In the waist of a welding robot, one part must carry the turret on its reducer and hold the motor in line with it. Take the reducer's flange seat as z = 0, with z upward. The reducer hangs below, with a Ø190 flange, 16 M8 screws on a 175 mm circle and a Ø160 spigot that rises 14 mm. The motor's face is at z = 82: a Ø110 pilot 6 mm high and four M8 screws on 145. Its gear has a Ø40 shank, sealed by a 40 × 62 × 7 lip seal, and turns in grease that must not reach the motor. The turret rests at z = 78, with a Ø176 bore and 12 M8 threads on 208. Peak torque is 1,029 N m and tilt 1.5 kN m. Yearly need: 300.

Nearly every surface is round and must share one axis, so this is a cup of ductile iron, sand cast near to shape and turned in two chuckings. Iron suits the tilting load and takes good threads.

The open end takes the reducer's spigot in a 15 mm deep bore. Behind it is the grease room, closed by a 22 mm roof. The roof holds the seal in a Ø62 seat and the motor in its pilot. The motor's threads are 15 mm deep, and with the drill's run-out about 3 mm of metal remains, so grease cannot leak along the screws.

A Ø226 flange, 14 mm thick, carries the turret. Its screws go in from below and their heads clear the Ø190 body by 2.5 mm. Peak torque asks 1,029 / (12 × 0.104) = 0.8 kN of friction at each. A small drilled way through the roof, tapped M6, serves as the vent when grease is pumped in. At all other times an M6 screw with thread sealant closes it, so that no grease gets out beside the motor.

The model, in build123d:

```python
"""Motor mount."""

import math
from collections import namedtuple
from build123d import *

X, Y, Z = Vector(1, 0, 0), Vector(0, 1, 0), Vector(0, 0, 1)
ORIGIN = (0, 0, 0)
Flat = namedtuple("Flat", "name axis at")  # a face right across the piece
Seat = namedtuple("Seat", "name axis at d depth cored lead fit", defaults=(0, 0, False))  # a bore from its mouth; one with a lead-in is a fit too
Holes = namedtuple("Holes", "name axis points d depth kind", defaults=("drill",))  # drill, tap, tap through, ream or sink
BackFaces = namedtuple("BackFaces", "name axis at points d height")  # spot faces behind a wall, cut by a disc that goes in through the bore at "at"
Break = namedtuple("Break", "name axis edges")  # a chamfer along a run of lines and arcs; seen from the spindle, the metal lies on their right


def on(at, axis):
    """The plane at a point, square to an axis."""
    return Plane(origin=at, x_dir=Y if abs(axis.X) > 0.9 else X, z_dir=axis)


def ring(at, axis, count, circle, start=0):
    """The points of a bolt circle."""
    turns = [math.radians(start + 360 * k / count) for k in range(count)]
    return [on(at, axis).from_local_coords((circle / 2 * math.cos(a), circle / 2 * math.sin(a))) for a in turns]


PITCH = {3: 0.5, 4: 0.7, 5: 0.8, 6: 1, 8: 1.25, 10: 1, 14: 2, 16: 2, 32: 1.5}  # M10 is the fine thread of fittings, M32 a cable gland thread to EN 60423
CLEAR = {3: 3.4, 4: 4.5, 5: 5.5, 6: 6.6, 8: 9, 10: 11, 14: 15.5, 16: 18}
STOCK = 3  # machining allowance of the castings
EDGE_BREAK, BREAK_OFFSET = 0.8, 1.5  # the chamfer on edges of castings and plates that a hand meets, and how far outside the edge the cutter's point runs
PLAY = 0.04  # the play of a close spigot; the one that centres the turret has three times this
MEGA_FIT = (18.8, 13.4, 11)
Servo = namedtuple("Servo", "frame flange circle screw pilot spigot shaft reach key stator brake encoder socket", defaults=(None,))
SERVO_1000 = Servo(130, 12, 145, 8, 110, 6, 22, 45, 6, 92, 28, 29, MEGA_FIT)
Cycloid = namedtuple("Cycloid", "flange thick circle screw spigot sunk output high back motor shank seal")
LARGE = Cycloid(190, 24, 175, 8, 160, 14, 135, 45, 30, 82, 40, 62)  # the reducer in the waist
SEAL_W = 7
GUN_ROOM = 22
MOUNT_FLANGE, MOUNT_CIRCLE, MOUNT_PILOT = 226, 208, 176
MOUNT_T, MOUNT_SEAT, MOUNT_FLOOR, MOUNT_ROOM = 14, 78, 60, LARGE.spigot / 2 - STOCK
MOUNT_THREAD_L = 15  # the motor's threads end short of the grease room


def motor_side(at, axis, servo, reducer):
    """Pilot, seal seat, threads and grease way on the face that carries a main motor."""
    deeper = lambda depth: Vector(at) - axis * depth
    ports = [Vector(at) - (Y if axis == Z else Z) * ((servo.frame + GUN_ROOM) / 2)]
    return [Seat("motor pilot", axis, at, servo.pilot, servo.spigot + 1, 0, 0.8),
            Seat("input gear bore", -axis, deeper(25), reducer.seal - 8, 31, fit=True),  # bored with the reducer's seat; the motor side is centred on it
            Seat("seal seat", axis, deeper(servo.spigot + 1), reducer.seal, SEAL_W + 3, reducer.seal - 8, 0.8),
            Holes("motor threads", axis, ring(at, axis, 4, servo.circle, 45), servo.screw, 2 * servo.screw + 1, "tap"),
            Holes("grease way", axis, ports, 5, 42),
            Holes("grease thread", axis, ports, 6, 9, "tap")]


MOUNT_HOLES = Holes("turret screw holes", Z, ring((0, 0, MOUNT_SEAT), Z, 12, MOUNT_CIRCLE, 15), CLEAR[8], MOUNT_T + 2)
MOUNT_THREADS, *MOUNT_VENT = motor_side((0, 0, LARGE.motor), Z, SERVO_1000, LARGE)[3:]
MOUNT_CUTS = [
    Holes("reducer threads", -Z, ring(ORIGIN, -Z, 16, LARGE.circle), LARGE.screw, 19, "tap"),
    MOUNT_HOLES,
    MOUNT_THREADS._replace(depth=MOUNT_THREAD_L),
    *MOUNT_VENT,
]
MODULE = 1
BACKLASH = 0.01


def corner_arcs(corners, inset=0):
    """Start, middle and end of each rounded corner (x, y, radius) of a counter-clockwise outline, moved inward by inset."""
    arcs = []
    for before, here, after in zip(corners[-1:] + corners[:-1], corners, corners[1:] + corners[:1]):
        at = Vector(*here[:2])
        into, out = (at - Vector(*before[:2])).normalized(), (Vector(*after[:2]) - at).normalized()
        turn = math.atan2(into.cross(out).Z, into.dot(out))
        inward, side = Z.cross(into + out).normalized(), math.copysign(1, turn)
        at += inward * (inset / math.cos(turn / 2))
        radius = max(here[2] - side * inset, 1) if len(here) > 2 else 0
        run = radius * math.tan(abs(turn) / 2)
        arcs.append((at - into * run, at + inward * (side * radius * (1 / math.cos(turn / 2) - 1)), at + out * run))
    return arcs


def outline_edges(corners, inset=0):
    arcs, edges = corner_arcs(corners, inset), []
    for (start, middle, end), following in zip(arcs, arcs[1:] + arcs[:1]):
        if (end - start).length > 1e-6:
            edges.append(Edge.make_three_point_arc(start, middle, end))
        if (following[0] - end).length > 1e-6:
            edges.append(Edge.make_line(end, following[0]))
    return edges


def outline(corners, inset=0):
    return Face(Wire(outline_edges(corners, inset)))


def turned(profile, plane=Plane.XY):
    """A half section (radius, height) revolved about the plane's normal."""
    return plane * Solid.revolve(Plane.XZ * outline(profile), 360, Axis.Z)


def rod(at, axis, d, length):
    return Solid.make_cylinder(d / 2, length, on(at, axis))


def drilled_depth(holes):
    """How deep the full diameter of the drill goes."""
    return holes.depth + {"tap": 2 * PITCH.get(holes.d, 0), "tap through": 4 * PITCH.get(holes.d, 0), "ream": 1}.get(holes.kind, 0)


def drill_size(holes):
    return round(holes.d - (PITCH[holes.d] if "tap" in holes.kind else 0.2 if holes.kind == "ream" else 0) + 1e-6, 1)


def hole_section(holes):
    r, core, deep = holes.d / 2, drill_size(holes) / 2, drilled_depth(holes)
    wide = holes.depth + (2 * PITCH[holes.d] if holes.kind == "tap through" else 0)
    point = 0 if holes.kind == "sink" else core * math.tan(math.radians(20))
    return [(0, 0), (r, 0), *([(r, -wide), (core, -wide)] if deep > wide else []), (core, -deep), (0, -deep - point)]


def arc_axis(edge):
    """The axis that an arc turns about, right-handed."""
    return Axis(edge.arc_center, (edge @ 0 - edge.arc_center).cross(edge % 0))


def chips(cut):
    """What a chamfer takes off each edge, and where it runs out at the ends of an open run."""
    deep = EDGE_BREAK + BREAK_OFFSET
    cutter = lambda edge, t: Plane(origin=edge @ t + cut.axis.cross(edge % t) * BREAK_OFFSET, x_dir=cut.axis, z_dir=edge % t)
    wedge = lambda edge, t: cutter(edge, t) * outline([(-deep, 0), (1, 0), (1, deep + 1)])
    taken = [Solid.extrude(wedge(edge, 0), edge @ 1 - edge @ 0) if edge.geom_type == GeomType.LINE else
             Solid.revolve(wedge(edge, 0), math.degrees(edge.length / edge.radius), arc_axis(edge)) for edge in cut.edges]
    if not Wire(cut.edges).is_closed:
        taken += [Solid.revolve(wedge(edge, t), 90, Axis(cutter(edge, t).origin, cut.axis * side)) for edge, t, side in ((cut.edges[0], 0, -1), (cut.edges[-1], 1, 1))]
    return taken


def machine(cuts):
    """Takes the machined features out of the part that is being built."""
    for cut in cuts:
        if isinstance(cut, Flat):
            split(bisect_by=on(cut.at, cut.axis), keep=Keep.BOTTOM)
        elif isinstance(cut, Seat):
            r, lead = cut.d / 2, cut.lead
            mouth = [(r + lead, 0), (r, -lead)] if lead else [(r, 0)]
            add(turned([(0, 0), *mouth, (r, -cut.depth), (0, -cut.depth)], on(cut.at, cut.axis)), mode=Mode.SUBTRACT)
        elif isinstance(cut, BackFaces):
            add([rod(p, -cut.axis, cut.d, cut.height) for p in cut.points], mode=Mode.SUBTRACT)
        elif isinstance(cut, Break):
            add(chips(cut), mode=Mode.SUBTRACT)
        elif isinstance(cut, Holes):
            add([turned(hole_section(cut), on(p, cut.axis)) for p in cut.points], mode=Mode.SUBTRACT)
        else:
            floor = on(cut.path[0], cut.axis)
            path = [floor.to_local_coords(Vector(p)) for p in cut.path]
            with BuildSketch(floor, mode=Mode.PRIVATE) as band:
                Circle(cut.d / 2)
                for a, b in zip(path, path[1:]):
                    SlotCenterPoint((a + b) / 2, b, cut.d)
            extrude(band.sketch, cut.height, dir=cut.axis, mode=Mode.SUBTRACT)


def tooth_flanks(teeth, shift=0, module=MODULE):
    """Radius and half angle of an involute tooth from root to tip; a bevel gear gives the teeth of its back cone."""
    pitch, pressure = module * teeth / 2, math.radians(20)
    base, root, tip = pitch * math.cos(pressure), pitch + module * (shift - 1.25), pitch + module * (shift + 1)
    involute = lambda r: math.tan(a := math.acos(min(base / r, 1))) - a
    half = (module * (math.pi / 2 + 2 * shift * math.tan(pressure)) - BACKLASH) / (2 * pitch) + involute(pitch)
    low = max(base, root)
    return [(r, half - involute(r)) for r in [root] * (root < base) + [low + (tip - low) * k / 6 for k in range(7)]]


def toothed(teeth, flank):
    """The corners of a whole wheel, from the (radius, half angle) of one flank."""
    tooth = [(r, -a) for r, a in flank] + flank[::-1]
    return [(r * math.cos(a + 2 * math.pi * k / teeth), r * math.sin(a + 2 * math.pi * k / teeth)) for k in range(teeth) for r, a in tooth]


def chamfered(profile, size=0.5):
    """A half section with its outside corners broken."""
    out = []
    for before, here, after in zip(*[map(lambda p: Vector(*p), row) for row in (profile[-1:] + profile[:-1], profile, profile[1:] + profile[:1])]):
        into, onward = here - before, after - here
        if here.X > 0 and into.normalized().cross(onward.normalized()).Z > 0.95 and min(into.length, onward.length) > 1.9 * size:
            out += [tuple(here - into.normalized() * size)[:2], tuple(here + onward.normalized() * size)[:2]]
        else:
            out.append((here.X, here.Y))
    return out


MOUNT_SECTION = chamfered([
    (LARGE.spigot / 2, 0), (LARGE.flange / 2, 0), (LARGE.flange / 2, MOUNT_SEAT - MOUNT_T), (MOUNT_FLANGE / 2 - 1, MOUNT_SEAT - MOUNT_T),
    (MOUNT_FLANGE / 2, MOUNT_SEAT - MOUNT_T + 0.5), (MOUNT_FLANGE / 2, MOUNT_SEAT),
    ((MOUNT_PILOT - 3 * PLAY) / 2, MOUNT_SEAT), ((MOUNT_PILOT - 3 * PLAY) / 2, LARGE.motor), (SERVO_1000.pilot / 2, LARGE.motor), (SERVO_1000.pilot / 2, LARGE.motor - 7),
    (LARGE.seal / 2, LARGE.motor - 7), (LARGE.seal / 2, LARGE.motor - 17), (LARGE.seal / 2 - 4, LARGE.motor - 17), (LARGE.seal / 2 - 4, MOUNT_FLOOR + 1),
    (LARGE.seal / 2 - 4, MOUNT_FLOOR), (MOUNT_ROOM - 4, MOUNT_FLOOR), (MOUNT_ROOM - 2, MOUNT_FLOOR - 2), (MOUNT_ROOM - 0.6, LARGE.sunk + 2), (MOUNT_ROOM - 0.6, LARGE.sunk + 1),
    (LARGE.spigot / 2, LARGE.sunk + 1)], 0.8)
half_section = MOUNT_SECTION
cuts = MOUNT_CUTS
gear = None

with BuildPart() as piece:
    with BuildSketch(Plane.XZ):
        Polygon(*half_section, align=None)
    revolve(axis=Axis.Z)
    if gear:
        teeth, shift, start, end = gear
        flank = tooth_flanks(teeth, shift)
        with BuildSketch(Plane.XY.offset(start)):
            Circle(flank[-1][0] + 2)
            Polygon(*toothed(teeth, [*flank[:-1], (flank[-1][0] + 0.02, flank[-1][1])]), align=None, mode=Mode.SUBTRACT)
        extrude(amount=end - start, mode=Mode.SUBTRACT)
    machine(cuts)

result = piece.part
```
